A 6.5 kg battery, 428 mm long, 170 mm wide and 60 mm high, slides over a floor plate into a mobile robot, and one of these parts guides it on each side. Above the battery runs a tray of 2 mm sheet, 178 mm wide, its underside 62 mm above the plate; it must be carried along both edges. The plate has 4.5 mm holes under each part's middle line, at the centre and 95 mm to either side. Upright plates close both ends, 430 mm apart, with 4.5 mm holes 10 and 50 mm above the floor plate. The yearly need is 3,000.

One section does both jobs: a plain wall for the battery and a groove for the tray. As an extrusion the groove needs no machining, and 3,000 pieces of 430 mm make about 1.3 km of section a year.

The section is 8 mm thick and 68 mm high. The groove starts at 62 mm, is 2.5 mm high for the 2 mm sheet, and is 4 mm deep, so half the thickness remains behind it. With the walls 171 mm apart, battery and tray both have 0.5 mm of play a side. The tray also keeps the battery from lifting more than 2.5 mm.

M4 threads, 12 mm deep, go into the foot and both ends, with 2 mm of metal on either side. The holes are symmetrical about the middle, so the same piece, turned end for end, serves left and right.

The model, in CadQuery:

```python
"""Rail. Guides the battery; the drawer runs in its groove and keeps the battery down."""

import cadquery as cq

CHASSIS_Z = 100
CHASSIS_T = 5
CHASSIS_TOP = CHASSIS_Z + CHASSIS_T
SHEET = 2
FOAM_SET = 2
BATTERY_L = 428
BATTERY_H = 60
SLIDE_PLAY = 0.5
RAIL_L, RAIL_T, RAIL_H, RAIL_GROOVE, RAIL_TAP = BATTERY_L + FOAM_SET, 8, 68, 4, 12
RAIL_FOOT_HOLES = (-95, 0, 95)
RAIL_END_HOLES = (10, 50)
DRAWER_Z = CHASSIS_TOP + BATTERY_H + 2

RAIL_SECTION = [(s * RAIL_T / 2, z) for s, z in ((1, 0), (1, RAIL_H), (-1, RAIL_H))] + [(depth - RAIL_T / 2, DRAWER_Z - CHASSIS_TOP + z) for depth, z in (
    (0, SHEET + SLIDE_PLAY), (RAIL_GROOVE, SHEET + SLIDE_PLAY), (RAIL_GROOVE, 0), (0, 0))] + [(-RAIL_T / 2, 0)]

rail = cq.Workplane("YZ").polyline(RAIL_SECTION).close().extrude(RAIL_L / 2, both=True)
rail = (
    rail.faces("<Z").workplane(origin=(0, 0, 0))
    .pushPoints([(u, 0) for u in RAIL_FOOT_HOLES])
    .cboreHole(3.3, 4, RAIL_TAP, depth=RAIL_TAP + 3)
)
for end in (">X", "<X"):
    rail = (
        rail.faces(end).workplane(origin=(0, 0, 0))
        .pushPoints([(0, z) for z in RAIL_END_HOLES])
        .cboreHole(3.3, 4, RAIL_TAP, depth=RAIL_TAP + 3)
    )

result = rail
```
